- Job: a corner upright of a small ride-on base. It joins the lower frame to the rail that carries the deck.
- Datum: centre of the lower end, z up.
- Side rail: 30 x 30 mm, butts against one face with its centreline at z = 15. Its end has an M8 thread on the centreline.
- Cross rail: 30 x 30 mm, butts against the adjacent face, also centred at z = 15.
- Gusset brackets stand on these rails, with a 6.6 mm hole at z = 74 on the post's centreline. Front posts have two, rear posts one.
- Upper rail: 3 mm thick, its underside at z = 91, with a 9 mm hole over the post's centre.
- Load: 670 N down when a rider steps on near this corner.
- The end frames, posts included, are lowered onto the side rails at assembly.
- Indoors, dry. 20 a year.

The load is small, so the joints decide the section. I saw the post from stock 30 x 30 profile with 8 mm slots, in 6063-T6. It is flush with both rails, and its slots take nuts for the gussets at any height, so those need no holes.

The length is 91 mm, from the frame's underside to the upper rail.

The side rail's M8 screw sits with its head inside the post's slot. The post can then slide down over a screw that is already in place. An 8.5 mm hole right through at z = 15 lets the key reach that head for tightening.

The profile's core is tapped M8, 24 mm deep, at the top only. A 20 mm screw through the 3 mm rail engages 17 mm of it.

The model, in build123d:

```python
"""Post."""

from build123d import *

PROFILE, PROFILE_R = 30, 2
SLOT_W, SLOT_LIP, SLOT_INSIDE, SLOT_WALL, SLOT_DEPTH = 8.2, 2.2, 16.5, 5.2, 9
CORE_D, VOID_D, VOID_AT = 6.8, 4.2, 11.6
POST_L, POST_HOLE_D, CORE_THREAD, CORE_TAP_L = 91, 8.5, 8, 24  # the hole lets a key reach the side rail's screw, whose head lies in the post's slot
DOWN = (Align.CENTER, Align.CENTER, Align.MAX)


def outline(points):
    """A flat face through (x, y) or (x, y, corner radius)."""
    with BuildSketch(mode=Mode.PRIVATE) as sketch:
        with BuildLine():
            Polyline(*[p[:2] for p in points], close=True)
        make_face()
        for x, y, radius in (p for p in points if len(p) == 3):
            fillet(sketch.vertices().sort_by_distance((x, y))[0], radius)
    face = sketch.face()
    return face if face.normal_at().Z > 0 else -face


def profile_outline():
    """The corners of the T-slot profile's section."""
    half, floor = PROFILE / 2, SLOT_INSIDE / 2 - (SLOT_DEPTH - SLOT_WALL)
    flank = [(half, SLOT_W / 2), (half - SLOT_LIP, SLOT_W / 2), (half - SLOT_LIP, SLOT_INSIDE / 2), (half - SLOT_WALL, SLOT_INSIDE / 2), (half - SLOT_DEPTH, floor)]
    side = [(x, -y) for x, y in flank] + flank[::-1] + [(half, half, PROFILE_R)]
    return [(c * x - s * y, s * x + c * y, *r) for c, s in ((1, 0), (0, 1), (-1, 0), (0, -1)) for x, y, *r in side]


def profile_section():
    with BuildSketch(mode=Mode.PRIVATE) as section:
        add(outline(profile_outline()))
        Circle(CORE_D / 2, mode=Mode.SUBTRACT)
        with GridLocations(2 * VOID_AT, 2 * VOID_AT, 2, 2):
            Circle(VOID_D / 2, mode=Mode.SUBTRACT)
    return section.face()


with BuildPart() as post:
    extrude(profile_section(), POST_L)
    with Locations((0, 0, POST_L)):
        Cylinder(CORE_THREAD / 2, CORE_TAP_L, align=DOWN, mode=Mode.SUBTRACT)
    with Locations((0, 0, PROFILE / 2)):
        Cylinder(POST_HOLE_D / 2, 2 * PROFILE, rotation=(0, 90, 0), mode=Mode.SUBTRACT)

result = post.part
```
